Two of these close a robot's short belt conveyor and hold its rollers; 2,000 a year. Datum: the deck's middle, the floor pan's top and the plate's inner face. The roller shafts, 12 mm with 10 mm flats, lie at x = ±170, z = 54.5, and one must move 5 mm each way. The belt runs 3 mm inside the face. The pan's M4 screws come from below, 16 mm inside, at x = ±50 and ±140. The slider bed's M4 screws are at z = 61, x = ±24 and ±124. A plastic cover, 394 x 78 mm inside, takes M4 screws at x = ±131.5, z = 29, and M3 screws from above at x = ±87.5, 15 mm outside. An 80 x 56 mm board sits at x = -78, z = 36, on M3 clinch standoffs 72 x 48 mm apart. Cables pass low in the middle. The cover's stop switch reaches into the plate's thickness at x = 0, z = 29, and its plug enters from above. The sensors' cables need a 12 mm hole with a grommet at x = 30, z = 42. Each shaft end carries about 200 N.

I fold the plate from 4 mm S235 as a Z. The lower flange turns inward and stands on the pan, under the belt. The upper one turns outward, away from the belt, and carries the cover's top. Both are thick enough to tap, so the cover and pan screws need no nuts.

Each roller gets a slot 22 x 10.4 mm: the flats cannot turn in it, and a 12 mm shaft has 5 mm of travel each way. Both ends have the same slot, so one plate serves front and rear. Threaded holes beside each slot take the tensioner or the drum's lock.

The plate is 372 mm wide and fits inside the cover. Raised ears surround the slots, where the bends stop short. A notch at the bottom passes the cables. Three of the board's standoff holes and the bed's two middle holes lie only 1.9 to 4.5 mm from a bend, and folding would pull them out of round. So I have these five drilled after folding, and only the others cut in the flat sheet.

The model, in OpenSCAD:

```openscad
/* End plate. Y is the height above the cover's middle, which lies 36 mm above the pan's top; Z points out of the deck, from the plate's inner face. The lower flange stands on the pan, the upper one takes the cover. */

$fn = 96;

PAN_Z = 800;
COVER_Z = 839;
FACE_Z = 832;
FACE_SCREW_X = 131.5;
TOP_SCREW_X = 87.5;
TOP_SCREW_Y = 208;
ROLLER_X = 170;
ROLLER_Z = 857.5;
PAN_T = 3;
PLATE_T = 4;
PLATE_Y = 193;
PLATE_HALF = 186;
PLATE_TOP = 877.6;
PLATE_EAR = [78, 30];
EAR_TOP = 875;
STOP_WINDOW = [24, 850];  // the window leaves room for the stop switch's plug
PAN_SCREWS = [for (s = [-1, 1], x = [-140, -50, 50, 140]) [x, s * 177]];
BED_SCREW_Z = 864;
BED_SCREW_X = [-124, -24, 24, 124];
AXLE_FLATS = 10;
AXLE_PLAY = 0.4;
TAKE_UP = 5;  // of the idler, each way: the belt's path is 827 to 847
JACK_X = 152;
JACK_SCREWS = 18;
DECK_BOARD_X = -78;
HARNESS_NOTCH = [72, 18];
SENSOR_HOLE = [30, 845];
SENSOR_HOLE_D = 12;
SERVO_BOARD = [80, 56, 72, 48];
eps = 0.01;

function grid(dx, dy, x = 0, y = 0) =
    [for (i = [-1, 1], j = [-1, 1]) [x + i * dx / 2, y + j * dy / 2]];

function arc(centre, r, from, to, steps = 24) =
    [for (i = [0 : steps])
        let (a = from + (to - from) * i / steps)
        centre + r * [cos(a), sin(a)]];

DECK_POSTS = grid(SERVO_BOARD[2], SERVO_BOARD[3], DECK_BOARD_X, COVER_Z);
JACK_POINTS = [for (s = [-1, 1], t = [-1, 1]) [s * JACK_X, ROLLER_Z + t * JACK_SCREWS / 2]];

t = PLATE_T;
low = PAN_Z + PAN_T - COVER_Z;
high = PLATE_TOP - COVER_Z;

module rounded_rectangle(w, h, r) {
    offset(r = r) square([w - 2 * r, h - 2 * r], center = true);
}

// Sheet of thickness t, bent square twice with inner radius t.
module zed() {
    low_bend = [low + 2 * t, -t];
    high_bend = [high - 2 * t, 2 * t];
    rotate([90, 0, 90])
        linear_extrude(2 * PLATE_HALF, center = true)
            polygon(concat(
                [[low, -26]],
                arc(low_bend, 2 * t, 180, 90),
                arc(high_bend, t, 270, 360),
                [[high - t, 23], [high, 23]],
                arc(high_bend, 2 * t, 0, -90),
                arc(low_bend, t, 90, 180),
                [[low + t, -26]]
            ));
}

module outline() {
    difference() {
        union() {
            translate([0, (low + high) / 2])
                rounded_rectangle(2 * PLATE_HALF, high - low - 4 * t - 1, 8);
            translate([0, low])
                square([310, 30], center = true);
            translate([0, high])
                square([2 * TOP_SCREW_X + 30, 30], center = true);
        }
        translate([0, low]) {
            rounded_rectangle(HARNESS_NOTCH[0], 2 * HARNESS_NOTCH[1], 4);
            rounded_rectangle(STOP_WINDOW[0], 2 * (STOP_WINDOW[1] - COVER_Z - low), 6);
        }
    }
}

module ears() {
    for (s = [-1, 1])
        translate([s * (PLATE_HALF - PLATE_EAR[0] / 2), EAR_TOP - PLATE_EAR[1] / 2 - COVER_Z])
            rounded_rectangle(PLATE_EAR[0], PLATE_EAR[1], 5);
}

module holes(d, points) {
    for (p = points)
        translate([p[0], p[1] - COVER_Z]) circle(d = d);
}

module face_openings() {
    for (s = [-1, 1])
        translate([s * ROLLER_X, ROLLER_Z - COVER_Z])
            rounded_rectangle(12 + 2 * TAKE_UP, AXLE_FLATS + AXLE_PLAY, 1.5);
    face_screws = [[-FACE_SCREW_X, FACE_Z], [FACE_SCREW_X, FACE_Z]];
    // Drilled after folding, as they lie near a bend: the bed's two middle holes and all board holes but the upper one at x = -114.
    holes(4, concat(JACK_POINTS, face_screws));
    holes(SENSOR_HOLE_D, [SENSOR_HOLE]);
    holes(4.2, DECK_POSTS);
    holes(4.5, [for (x = BED_SCREW_X) [x, BED_SCREW_Z]]);
}

// Hole along y through a flange whose lower face is at y.
module flange_hole(d, x, y, z) {
    translate([x, y - eps, z])
        rotate([-90, 0, 0])
            cylinder(d = d, h = t + 2 * eps);
}

difference() {
    union() {
        intersection() {
            zed();
            linear_extrude(60, center = true) outline();
        }
        linear_extrude(t) ears();
    }
    translate([0, 0, -eps])
        linear_extrude(t + 2 * eps) face_openings();
    for (p = PAN_SCREWS)
        if (p[1] > 0)
            flange_hole(4, p[0], low, p[1] - PLATE_Y);
    for (s = [-1, 1])
        flange_hole(3, s * TOP_SCREW_X, high - t, TOP_SCREW_Y - PLATE_Y);
}
```
